- Joins the two rear axles of a wheelchair, so that the wheels' overhang doesn't bend the side frames.
- Datum: the chair's middle plane. An axle block stands on each side, with its inner face 205 mm from the datum.
- From each face a steel spigot, 17.9 mm in diameter and 35 mm long, points inward on the common axis. Retaining compound bonds it to this part.
- Load: up to 770 N up at each wheel, 65 mm outboard of the block's middle. This gives a steady 50 N·m between the blocks.
- The part must not jam between the blocks when they are bolted up.
- Low mass matters; people lift the chair into vans.
- Splashes and road dirt.
- Yearly need: 600.

A bore of 18 mm gives the spigots 0.1 mm on the diameter, a gap that retaining compound fills. A drawn tube of 25 x 3.5 mm has that bore only nominally: ordered by its wall, it can be a few tenths of a millimetre out, and a tight one won't take the spigot. So the tube is ordered by its bore, 18 ±0.1 mm, sawn to length, reamed to 18 mm for 36 mm at each end, and anodised. The gap then stays at about 0.1 to 0.2 mm, which calls for a gap-filling grade of compound.

The bending moment is the same all along, so a constant section wastes nothing. The tube has 1,120 mm³, and 50,000 / 1,120 = 45 MPa, which is low for 6061-T6. It weighs about 0.26 kg; the same tube in steel would weigh nearly three times as much.

The length is 408 mm against 410 between the blocks. The 1 mm at each end lets the blocks seat on their frames first, and still leaves 34 mm of each spigot inside the tube.

The model, in build123d:

```python
"""Axle tube."""

from build123d import *

X = Vector(1, 0, 0)
WALL = 2
FRAME_X = 200  # side frames, seat rails, back posts and leg tubes
AXLE_BLOCK_X = (5, 24)
SLEEVE_D = 18
AXLE_TUBE_WALL = 3.5


def straight_tube(d, along, start, end, wall=WALL):
    with BuildSketch(Plane(along * start, z_dir=along)) as section:
        Circle(d / 2)
        Circle(d / 2 - wall, mode=Mode.SUBTRACT)
    extrude(section.sketch, end - start)


reach = FRAME_X + AXLE_BLOCK_X[0] - 1
with BuildPart() as part:
    straight_tube(SLEEVE_D + 2 * AXLE_TUBE_WALL, X, -reach, reach, AXLE_TUBE_WALL)

result = part.part
```
